- Gives one screw of a plastic hood's end wall something firm to pull against.
- Datum: top of the steel floor plate, and the post's outer face.
- An M5 screw passes the hood's outer surface 96.1 mm above the floor plate and 6.8 mm outside the post's face. The wall is 3 mm thick and leans inward by 2 degrees toward the top; the screw is square to it.
- A 4.5 mm soft washer fills the gap between wall and post.
- A steel rail, 22.2 mm high, runs along the post's outer face from the floor plate up.
- Load: a hand's push or pull of 100 N at the screw.
- Four per vehicle, 2,400 a year, indoors.

A plain strip of 7.94 mm S355, laser-cut and welded to both floor and rail, does this without a bend. It is 20 mm wide and 106 mm high, with its top corners rounded to 6 mm.

The thickness comes from the thread: M5 gets 7.9 mm, about 1.6 diameters, with no nut to hold behind the hood. Bending is small. 100 N acts 74 mm above the rail, which gives 7.4 N m, or 35 MPa in the 20 × 7.94 mm section.

The tapped hole leans 2 degrees, so the screw's head lies flat on the sloping wall. It is tapped through a jig once the frame is welded.

CAD program (OpenSCAD, mm):

```openscad
// Wall post. Built as it stands, with y up from the ground and its outer face at z = T_FLOOR.
// Its foot stands on the floor plate's top, at y = BASE_Z (32.94).

$fn = 96;
eps = 0.01;

T_FLOOR = 7.94;
BOW_R = 1050;
SHOULDER_Z = 150;
DRAFT = 2;
CAMERA_Z = 129;
BUMPER_IN = -3;
FLOOR_Z = 25;
BASE_Z = FLOOR_Z + T_FLOOR;
RAIL_T = 3;
// welded to floor and rail, behind each screw of the end walls
WALL_POST_W = 20;
WALL_POST_TOP = 139;
CORNER_R = 6;
TAP_D = 5;

WALL_POST_R = BOW_R + BUMPER_IN - RAIL_T - 0.1;  // its outer face, from the centre of the bow
WALL_POST_DEEP = BOW_R + (SHOULDER_Z - CAMERA_Z) * tan(DRAFT) - WALL_POST_R;

// What a drill takes out, from z = 0 down
module bore(d, depth = 80) {
    translate([0, 0, -depth])
        cylinder(d = d, h = depth);
}

module flat() {
    hull() {
        translate([-WALL_POST_W / 2, BASE_Z])
            square([WALL_POST_W, WALL_POST_TOP - BASE_Z - CORNER_R]);
        for (side = [-1, 1])
            translate([side * (WALL_POST_W / 2 - CORNER_R), WALL_POST_TOP - CORNER_R])
                circle(CORNER_R);
    }
}

module post() {
    difference() {
        linear_extrude(T_FLOOR)
            flat();

        // square to the hood's wall
        translate([0, CAMERA_Z - WALL_POST_DEEP * tan(DRAFT), T_FLOOR])
            rotate([-DRAFT, 0, 0])
                translate([0, 0, 1])
                    bore(TAP_D);
    }
}

post();
```
